Moving stage of a 1:20 forklift's mast, raised by a finger; 20,000 a year. Mm; x forward from the front axle, z up from the floor, mast down.
- Runs 53 up in two painted zinc channels: inside faces x 16.4 and 21.7, outer walls y ±17, front lip edges y ±15.7, from z 7.5 to 100.5; the rear flanges end at z 98. It enters from above and rests on a collar at z 98.
- Two 3.4 rods at (11, ±12.8), tops at z 98.05, hang from it by 1.7 screws. Their feet stop it 53 up, with 20 N.
- ABS carriage shoes hook round it from inside: grooves x 19.65 to 21.55, bottoms at y ±11.35. A steel spring rubs behind, at x 19.9.
- Carriage lugs, x 23.4 forward, y 12.1 to 15.3, must stop at z 81.7, with 20 N.
- Carriage down, its 4.2 screw head, x 16.4 to 18.1, centre z 19.8, rests on it.
- Raised, it takes 20 N fore and aft, 64 above the collar.
- As light as possible.

Weight decides the material. The two rails with their guides have a volume of about 3.7 cm³: 5 g in acetal, 25 g in zinc. Acetal also slides well on painted zinc and on ABS. It is moulded in yellow and left unpainted, since the spring would rub paint off.

Each rail is 3.4 x 4.9 mm, with 0.2 mm of play on each face. Under 20 N at 64 mm the pair sees 1,280 / 27 mm³ = 47 MPa, below acetal's yield of about 65. A guide 1.6 mm thick stands inward from each rail for the shoes.

Two studs, 1.6 mm wide and 2 mm high, stop the carriage. If one takes all 20 N, it sees about 48 MPa.

A bridge joins the rails at the top, with a level seat underneath that sets the rods upright. If one rod takes all 20 N, 5.6 mm behind the rail's back, the bridge's 3 x 2.5 mm joint with that rail sees about 36 MPa. A tie joins them at the foot, and its peak catches the screw head. The rails' feet taper on three sides, so they run in past the channels' edges. One slide from above completes the mould.

The part in OpenSCAD (millimetres):

```openscad
/* Inner mast. */

$fn = 96;

DRAFT = 1;   // degrees
FINE = 0.6;  // degrees; on the mast and where faces slide or seat
SCREW_PAN = 4.2;
MAST_Y = [17, 18.5];
MAST_Z = [7.5, 100.5];
COLLAR_Z = [95.4, 98];
DROP = 5.7;
RAM_X = 11;
RAM_Y = 12.8;
RAM_BOSS = 3.6;
STOP_X = 24.7;
STOP_Y = [13.7, 15.3];
STOP_Z = [81.7, 83.7];
RAIL_X = [16.6, 21.5];
RAIL_Y = [13.4, 16.8];
RAIL_Z = 7;
GUIDE_X = 19.9;
GUIDE_Y = 11.5;
GUIDE_Z = 10.5;
RAIL_TIE_X = 18;
RAIL_LEAD = [0.6, 1.5];  // the rails' feet taper on three sides, so that they run in past lips and flanges
BRIDGE_HOLE = 2;
BRIDGE_Z = [COLLAR_Z[1] + 0.05, MAST_Z[1] - 0.05];
SHOE_Y = [9.7, 13.1];
LEAF_Z = 25.5;
SIDES = [-1, 1];

back = RAIL_X[0];
front = RAIL_X[1];
y0 = RAIL_Y[0];
y1 = RAIL_Y[1];
top = MAST_Z[1];
eps = 0.002;

function slope(angle) = tan(angle);

function mirrored(half) =
    concat(half, [for (i = [len(half) - 1 : -1 : 0]) [half[i][0], -half[i][1]]]);

// Extrudes a rectangle in y and z along x; it narrows from start to end by the draft.
module pad(start, end, u0, u1, v0, v1, draft) {
    length = abs(end - start);
    inset = 2 * length * slope(draft);
    size = [u1 - u0, v1 - v0];
    translate([start, (u0 + u1) / 2, (v0 + v1) / 2])
        mirror([end < start ? 1 : 0, 0, 0])
            rotate([90, 0, 90])
                linear_extrude(height = length, slices = 1, $fn = 4,
                               scale = [1 - inset / size[0], 1 - inset / size[1]])
                    square(size, center = true);
}

// The tie between the rails' feet. The shoes pass in front of it; the screw of the friction leaf lands on its peak.
module rail_tie() {
    half = [
        [y0 + 1, RAIL_Z + 0.1],
        [y0 + 1, GUIDE_Z - 0.1],
        [SHOE_Y[0], GUIDE_Z - 0.1],
        [3, LEAF_Z - DROP - SCREW_PAN / 2]
    ];
    outline = concat(half, [for (i = [len(half) - 1 : -1 : 0]) [-half[i][0], half[i][1]]]);
    translate([back, 0, 0])
        rotate([90, 0, 90])
            linear_extrude(height = RAIL_TIE_X - back)
                polygon(outline);
}

// Profile that tapers a foot; the face is at 0 and looks along way.
module lead_in(way = 1) {
    lead = RAIL_LEAD[0];
    rise = RAIL_LEAD[1];
    over = 0.1;  // share of the taper by which the cutter runs past the foot
    polygon([
        [way * over * lead, -over * rise],
        [-way * (1 + over) * lead, -over * rise],
        [way * over * lead, (1 + over) * rise]
    ]);
}

module rail() {
    difference() {
        union() {
            hull() {
                pad(GUIDE_X, back, y0, y1, RAIL_Z, top, FINE);
                pad(GUIDE_X, front, y0, y1, RAIL_Z, top, FINE);
            }
            pad(GUIDE_X, front, GUIDE_Y, y0 + 0.5, GUIDE_Z, top, FINE);  // guide for the shoes
            pad(front - eps, STOP_X, STOP_Y[0], STOP_Y[1], STOP_Z[0], STOP_Z[1], DRAFT);  // top stop of the carriage
        }
        translate([back - eps, y1, RAIL_Z])
            rotate([90, 0, 90])
                linear_extrude(height = front - back + 2 * eps)
                    lead_in();
    }
}

module rails() {
    difference() {
        union() {
            rail();
            mirror([0, 1, 0]) rail();
            rail_tie();
        }
        for (i = [0, 1])
            translate([RAIL_X[i], 0, RAIL_Z])
                rotate([90, 0, 0])
                    linear_extrude(height = 2 * MAST_Y[0], center = true)
                        lead_in(SIDES[i]);
    }
}

// bridge; a level seat underneath sets the rods upright
module bridge() {
    r = RAM_BOSS;
    seat = BRIDGE_Z[0];
    taper = back * slope(FINE);
    flare = 0.1 * (back - RAM_X + 2 * r) / (back - RAM_X + r);

    intersection() {
        // the outline runs on past the back of the rails, so that only the bosses are rounded
        translate([0, 0, COLLAR_Z[1] - 1])
            linear_extrude(height = top - COLLAR_Z[1] + 2)
                offset(r = 3) offset(delta = -3)
                    polygon(mirrored([
                        [back + r, RAM_Y + r + flare],
                        [RAM_X - r, RAM_Y + r],
                        [RAM_X - r, RAM_Y - r + 0.1],
                        [RAM_X + 0.6, RAM_Y - r]
                    ]));
        rotate([90, 0, 0])
            linear_extrude(height = 60, center = true)
                polygon([
                    [back + eps, COLLAR_Z[1]],
                    [back + eps, top],
                    [0, top - taper],
                    [0, seat + taper],
                    [RAM_X - 1.4, seat],
                    [RAM_X + 1.4, seat]
                ]);
    }
}

difference() {
    union() {
        rails();
        bridge();
    }
    for (side = SIDES)
        translate([RAM_X, side * RAM_Y, COLLAR_Z[1] - eps])
            cylinder(d = BRIDGE_HOLE, h = top - COLLAR_Z[1] + 2 * eps);
}
```
